A robot's gripper head is a box split along its middle plane. This is the front half; the rear half closes on it. Two per robot, 60 a year.

Axial sizes count forward from the rear face of the spindle's flange, sideways ones from the spindle axis:
- Flange: 30 mm in diameter, 4 mm thick, two flats 24 mm apart. It turns the head with up to 1 Nm. The spindle behind it is 20 mm; a fixed sleeve ends at -4.5 mm.
- Four 3 mm steel pins enter this half square to the split, at 20.5 mm forward and ±15.5 mm, and at 23.5 mm and ±7.5 mm. They reach 22.5 mm from the split. The first pair stays still; the second turns.
- Links on the pins are 36 mm wide and swing outward by 42 degrees.
- A nut, 10 x 16 x 15 mm, slides on the axis from 12 to 29 mm. Its M4 screw stands on the axis from the flange's front face to 30 mm.
- Two 2.9 mm thread-forming screws come from the rear half, at 8.5 mm forward and ±15 mm, and reach 17 mm past the split.
- Each pin end loads this half with up to 220 N for a short time.
- Outside no larger than the hand, 57 x 61 mm. Painted, indoors.

The half must clasp a flange, hold four pins and leave the links free, all in about 35 x 50 x 24 mm. Printing in PA12 powder gives those cavities directly.

A pocket with the flange's two flats passes on the roll torque. The flats lie along the split and bear toward opposite edges, about 12 mm apart, so the torque also pries the halves open with 1000 / 12 = 83 N; the two screws hold that easily. The pocket is drawn to the flange's own 4 mm and 24 mm, without play, and printing can stray by 0.2 mm, so a tight one is scraped until the flange enters. Ahead of it, the cavity leaves 0.3 mm beside the 36 mm links, and notches open both sides for their swing.

The pins end in blind holes, so nothing shows outside. Each bears over about 3.6 mm: 220 / (3 x 3.6) = 20 MPa, acceptable for nylon for a short time. Printed holes are too rough for pivots, so they are reamed: 3.00 mm for the still pins, 3.03 mm for the turning ones. A small cone at each mouth guides the pin in blind.

Two bosses with 2.2 mm pilots take thread-forming screws from the other half. Paint is kept out of holes and seats.

The part in CadQuery (millimetres):

```python
"""Gripper front. x runs forward, with the rear face of the spindle's flange at x = 59.5; the split is y = 0, and this half lies toward -y."""

import cadquery as cq

LEAD = 0.3
PILOT = {2.2: 1.7, 2.9: 2.2}
BOSS_D = 6.6  # round the long screws of the shells
SEAM = 0.2
SPINDLE_D = 20
SPINDLE_FLANGE = (30, 59.5, 63.5)
SPINDLE_FLATS = 24
SLEEVE = (24, 6, 28, 2)
SLEEVE_X = (53, -20)
PALM_X, PALM, PALM_FLOOR_X, PALM_NOTCH_X, PALM_SCREW = (57, 92), (48, 50), 70, 80, (68, 15)
LINK_W = 36
LINK_PIN_D = 3
LINK_BORE = 3.03
OUTER_PIVOT, INNER_PIVOT = (80, 15.5), (83, 7.5)
ALONG_X, ALONG_Y = "YZ", "XZ"  # drawn as (y, z) toward +x, and as (x, z) toward -y


def rod(d, z0, z1, at=((0, 0),), on="XY"):
    return cq.Workplane(on).workplane(offset=z0).pushPoints(at).circle(d / 2).extrude(z1 - z0)


def bar(x, y, z):
    size = [abs(b - a) for a, b in (x, y, z)]
    return cq.Workplane("XY").box(*size).translate((sum(x) / 2, sum(y) / 2, sum(z) / 2))


PALM_SCREWS = [(PALM_SCREW[0], way * PALM_SCREW[1]) for way in (-1, 1)]
LINK_PIN_L, PALM_PIVOTS = 45, [(LINK_PIN_D, OUTER_PIVOT), (LINK_BORE, INNER_PIVOT)]
PIN_END = LINK_PIN_L / 2 + 0.2  # the floor of the pins' holes in the gripper's shells

(x0, x1), (thick, width), room = PALM_X, PALM, LINK_W / 2 + 0.3

palm = bar(PALM_X, (-thick / 2, thick / 2), (-width / 2, width / 2)).edges().fillet(1.5)
palm = palm.cut(bar((PALM_FLOOR_X, x1 - 2), (-room, room), (2.5 - width / 2, width / 2 - 2.5)))
for side in (-1, 1):
    palm = palm.cut(bar((PALM_NOTCH_X, x1), (-room, room), (side * 4, side * width / 2)))

flange_pocket = (
    cq.Workplane(ALONG_X)
    .workplane(offset=SPINDLE_FLANGE[1])
    .rect(SPINDLE_FLATS, SPINDLE_FLANGE[0] + 0.4)
    .extrude(SPINDLE_FLANGE[2] - SPINDLE_FLANGE[1])
)
palm = (
    palm.union(rod(SPINDLE_D + 5, SLEEVE_X[0] + SLEEVE[3] + 0.2, x0, on=ALONG_X))
    .cut(rod(SPINDLE_D, SLEEVE_X[0], SPINDLE_FLANGE[1], on=ALONG_X))
    .cut(flange_pocket)
    .cut(rod(8, x0, PALM_FLOOR_X, on=ALONG_X))
    .cut(bar((SLEEVE_X[0], x1 + 1), (-SEAM, thick), (-width, width)))
)

# The bosses which the shell's screws cut their threads in
palm = palm.union(rod(BOSS_D, 0, thick / 2 - 1, PALM_SCREWS, ALONG_Y))
palm = palm.cut(rod(PILOT[2.9], -1, thick / 2 - 3, PALM_SCREWS, ALONG_Y))

for d, (x, z) in PALM_PIVOTS:
    palm = palm.cut(rod(d, -PIN_END, PIN_END, [(x, -z), (x, z)], ALONG_Y))
    for side in (-1, 1):
        lead = cq.Solid.makeCone(
            d / 2 + LEAD, d / 2, LEAD, cq.Vector(x, -room, side * z), cq.Vector(0, -1, 0)
        )
        palm = palm.cut(cq.Workplane(obj=lead))

result = palm
```
